When a robot's wrist tilts too far, it must land softly inside the fork that holds it. One part should serve both directions.

Datum: the tilt axis.
- The fork offers a flat pad 64 mm behind the axis, 29 mm wide and 60 mm high, with two M4 threads 11 mm apart, one above the other about its centre.
- The wrist's back is round, with a radius of 36 mm. At 116° of tilt either way, one of its flat flanks arrives, 36 mm from the axis, with its face at 18.8° to the pad. The buffer must meet it flat.
- The drive presses with 26 N m at its peak. A full-speed crash brings about 6.5 J, and the part should survive it.
- Indoors, with dust and wiping.
- 300 a year.

To take 6.5 J and recover, the part must be elastic, so it is urethane of 95 Shore A, milled from plate.

It is a block 25 mm wide and 56 mm high, inside the pad, and 22 mm thick. That leaves 6 mm to the wrist's round back. Its upper and lower parts slope at 18.8°, so that either flank lands on its whole slope. The force stands square to the slope and passes the axis at about 33 mm: 26 / 0.033 = 0.8 kN, on 25 × 15.5 mm, or 2 MPa. How far a crash presses it is to be tested.

The two screws stand in the flat middle, clear of the slopes. Their heads are sunk in Ø9.5 counterbores that leave 4 mm of urethane below. The screws need captive Ø9 washers, which hold the urethane down; a bare Ø7 head would hardly reach past the sleeve's hole. Holes of Ø6.1 there take steel sleeves, so the screws clamp on steel and do not loosen as the urethane creeps.

CAD program (CadQuery, mm):

```python
"""Wrist buffer. x runs forward along the forearm and z up; the tilt axis, J5, lies along y at x = 438, z = 0."""

import math
import cadquery as cq

FOREARM_LENGTH = 438
RANGE = {1: (-165, 165), 2: (-85, 125), 3: (-185, 55), 4: (-190, 190), 5: (-115, 115), 6: (-360, 360)}  # from the zero pose: upper arm upright, forearm level
SLEEVE = {3: (4.5, 3.2, 6), 4: (6, 4.3, 4)}
FORK_CROTCH = 372
WRIST_HALF, WRIST_R, WRIST_FACE = 30, 36, 51
OVERTRAVEL = 1  # degrees past each end of J1, J2, J3 and J5, at which a buffer lands flat on its stop face
WRIST_BUFFER, WRIST_BUFFER_THICK, WRIST_BUFFER_CORNER, WRIST_BUFFER_SCREWS = (25, 56), 22, 2, [(0, -5.5), (0, 5.5)]
WRIST_SEAT = FORK_CROTCH + 2


def both_hands(half):
    """A whole outline from its half on the side of +v."""
    return [*half, *((u, -v) for u, v in half[::-1])]


def wrist_buffer_outline():
    """The centres of the corners, in the forearm's x and z. Its slopes lie flat on the wrist body's flanks."""
    r, edge, top = WRIST_BUFFER_CORNER, WRIST_BUFFER[1] / 2 - WRIST_BUFFER_CORNER, WRIST_SEAT + WRIST_BUFFER_THICK - WRIST_BUFFER_CORNER
    u, v = WRIST_FACE - 1, WRIST_HALF - 1
    flank = math.atan2(v, u) + math.acos((WRIST_R - 1) / math.hypot(u, v))
    angle = flank + math.radians(RANGE[5][1] + OVERTRAVEL)
    cos, sin = math.cos(angle), math.sin(angle)
    return both_hands([
        (top, (WRIST_R + r - (top - FOREARM_LENGTH) * cos) / sin),
        (FOREARM_LENGTH + (WRIST_R + r - edge * sin) / cos, edge),
        (WRIST_SEAT + r, edge),
    ])


buffer = (
    cq.Workplane("XZ")
    .polyline(wrist_buffer_outline())
    .close()
    .offset2D(WRIST_BUFFER_CORNER)
    .extrude(WRIST_BUFFER[0] / 2, both=True)
)

# sleeve holes and counterbores
buffer = (
    buffer.faces(">X")
    .workplane(origin=(0, 0, 0))
    .pushPoints(WRIST_BUFFER_SCREWS)
    .cboreHole(SLEEVE[4][0] + 0.1, 9.5, WRIST_BUFFER_THICK - SLEEVE[4][2])
)

result = buffer
```
